The satellite receiver of a robotic mower needs a stand that holds a round circuit board, 132 mm across with four screws at 57 mm radius, 77 mm above the floor of a well in the rear deck; 20,000 are needed a year, for sun and water jets. From that floor and the well's centre, a fixed ring offers a seat 111 mm across at 6.5 mm up and is open 62 mm inside, a 2 mm locking plate with two holes 32 mm apart hangs under the stand with its top 0.2 mm below the floor, an M4 anti-theft screw enters the floor at 61 mm radius, and a 3 mm lead comes up the middle in a sealing grommet, made for a 10 mm hole in a 2.5 mm wall. The cap above is 174 mm across, takes four 3 mm screws at 80 mm radius and has a round sealing rib of 149 mm bore, and a branch may push it sideways with 50 N at 90 mm up. Counted anticlockwise from the mower's front, seen from above, the board's screws stand at 30, 130, 230 and 330°, the cap's at 45, 135, 225 and 315°, the locked plate's holes at 0 and 180° and the anti-theft screw at 180°.

The stand must join a 111 mm seat to a 132 mm board and keep water out at the top. ASA keeps its colour and toughness in the sun, and one injection moulding does it all, with walls of about 2.5 mm.

The neck rises almost straight from the seat and then flares to 146 mm. A flange outside carries the cap's screws. Above it stands a 146 mm spigot, which leaves 1.45 mm to the cap's rib; a 2 mm O-ring there is squeezed by 27%, sideways, so the screws needn't press on it.

Below, a collar 61 mm across drops into the ring and centres the neck. Two bosses take the locking plate. The branch's push tips the neck over the seat's edge and loads them with 50 × 83.5 / 55.5 = 75 N together.

A lug at the side holds the anti-theft screw. The core draws upward, and one slide clears the room over the lug.

CAD program (build123d, mm):

```python
"""Receiver neck. x points to the mower's front and z up; the well's floor is at z = 200, its centre at x = y = 0."""

import math
from build123d import *

COVER_WALL = 2.5
DRAFT, PIN_DRAFT = 1, 0.6
CLEAR = 4.5
SMALL_BOSS, SMALL_PILOT, SMALL_CLEAR = 6.4, 2.4, 3.4  # 3 mm thread-forming screws
WELL_Z = 200
RECEIVER_R = 87
NECK_R, NECK_TOP_R, NECK_FOOT, NECK_KNEE, NECK_TOP = 55.5, 70, 206.5, 237, 276
LOCK_R, LOCK_TOP = 61, 211


def tan(degrees):
    return math.tan(math.radians(degrees))


def polar(r, degrees, about=(0, 0)):
    return about[0] + r * math.cos(math.radians(degrees)), about[1] + r * math.sin(math.radians(degrees))


def oblong(x, y, length, width, r):
    return [(x + a * length / 2, y + b * width / 2, r) for a, b in ((1, 1), (-1, 1), (-1, -1), (1, -1))]


def outline(corners, inset=0, shrink=0):
    """A sketch on XY through corners (x, y) or (x, y, radius), moved in by inset. Radii that a further shrink would use up are left sharp."""
    if sum(a[0] * b[1] - a[1] * b[0] for a, b in zip(corners, [*corners[1:], corners[0]])) < 0:
        corners = corners[::-1]
    points, ends, edges = [Vector(*c[:2]) for c in corners], [], []
    for k, corner in enumerate(corners):
        come, go = (points[k] - points[k - 1]).normalized(), (points[(k + 1) % len(points)] - points[k]).normalized()
        turn = math.atan2(come.cross(go).Z, come.dot(go))
        inward, convex = Vector(-come.Y - go.Y, come.X + go.X).normalized(), math.copysign(1, turn)
        at, r = points[k] + inward * (inset / math.cos(turn / 2)), corner[2] - convex * inset if corner[2:] else 0
        r = r if min(r, r - convex * shrink) > 0.2 else 0
        run = r * abs(math.tan(turn / 2))
        ends.append((r, at - come * run, at + inward * convex * (r / math.cos(turn / 2) - r), at + go * run))
    for (r, start, middle, end), following in zip(ends, ends[1:] + ends[:1]):
        edges += [Edge.make_three_point_arc(start, middle, end)] if r else []
        edges.append(Edge.make_line(end, following[1]))
    return Face(Wire(edges))


def block(corners, z0, z1, draft=DRAFT, inset=0):
    """The outline at z0, extruded up or down to z1 and narrowing by the draft."""
    high = abs(z1 - z0)
    solid = Solid.extrude(outline(corners, inset, high * tan(draft)), (0, 0, high))
    if draft:
        solid = solid.draft([f for f in solid.faces() if abs(f.normal_at().Z) < 0.5], Plane.XY, draft)
    return (solid if z1 > z0 else solid.mirror(Plane.XY)).moved(Pos(0, 0, z0))


def peg(at, d, z0, z1, draft=PIN_DRAFT):
    """A boss or core pin, d across at z0 and narrowing toward z1."""
    plane, high = Plane((*at[:2], z0), x_dir=(1, 0, 0), z_dir=(0, 0, z1 - z0)), abs(z1 - z0)
    return Solid.make_cone(d / 2, d / 2 - high * tan(draft), high, plane) if draft else Solid.make_cylinder(d / 2, high, plane)


def bore(at, d, z0, z1):
    return peg(at, d, z0, z1, 0)


def pilot(at, d, z0, z1):
    """A cored hole for a thread-forming screw, d across at half its depth."""
    return peg(at, d + abs(z1 - z0) * tan(PIN_DRAFT), z0, z1)


def turned(corners, at=(0, 0)):
    """A profile (r, z), revolved about the upright through at."""
    return Solid.revolve(Plane.XZ * outline(corners), 360, Axis.Z).moved(Pos(*at))


def join(*solids):
    add(list(solids))


def cut(*solids):
    add(list(solids), mode=Mode.SUBTRACT)


CAP_ANGLES = (45, 135, 225, 315)
CAP_SCREWS = [polar(80, a) for a in CAP_ANGLES]
RTK_SCREWS = [polar(57, a) for a in (30, 130, 230, 330)]
RTK_Z = 277
WING_AT = [(-16, 0), (16, 0)]
NECK_FLANGE, NECK_FLANGE_R = NECK_TOP + COVER_WALL, RECEIVER_R - COVER_WALL - 1.1

r, w, floor = NECK_R, COVER_WALL, NECK_FOOT + COVER_WALL
flare = r + 0.5 + (NECK_TOP_R - r - 0.5) * (NECK_TOP - NECK_KNEE) / (NECK_TOP - 7 - NECK_KNEE)
with BuildPart() as part:
    join(turned([(5, NECK_FOOT), (28, NECK_FOOT), (28.2, WELL_Z), (30.5, WELL_Z), (30.7, NECK_FOOT), (r, NECK_FOOT), (r + 0.5, NECK_KNEE), (flare, NECK_TOP), (NECK_FLANGE_R, NECK_TOP), (NECK_FLANGE_R, NECK_FLANGE),
                 (73.05, NECK_FLANGE), (73, NECK_FLANGE + 2.5), (flare - 2.2, NECK_FLANGE + 2.5), (flare - 2.7, NECK_TOP), (r + 0.5 - w, NECK_KNEE + 0.5), (r - w, floor, 2), (5, floor)]))
    room = turned([(0, floor), (r - 1, floor), (r - 0.5, NECK_KNEE), (flare - 1, NECK_TOP), (flare - 1, RTK_Z + 1), (0, RTK_Z + 1)])
    join(*[peg(at, SMALL_BOSS + 0.6, 235, RTK_Z) & room for at in RTK_SCREWS])
    join(*[peg(at, SMALL_BOSS, NECK_FOOT + 1, WELL_Z - 0.2) for at in WING_AT])
    # lug for the anti-theft screw
    join(peg((-LOCK_R, 0), 10.4, LOCK_TOP, WELL_Z), block(oblong(-r - 1.5, 0, 7, 7, 0), LOCK_TOP, NECK_FOOT))
    cut(bore((-LOCK_R, 0), CLEAR, LOCK_TOP, WELL_Z), *[bore(at, SMALL_CLEAR, NECK_TOP, NECK_FLANGE) for at in CAP_SCREWS])
    cut(*[pilot(at, SMALL_PILOT, RTK_Z, RTK_Z - 14) for at in RTK_SCREWS], *[pilot(at, SMALL_PILOT, WELL_Z - 0.2, NECK_FOOT + 0.8) for at in WING_AT])

result = part.part
```
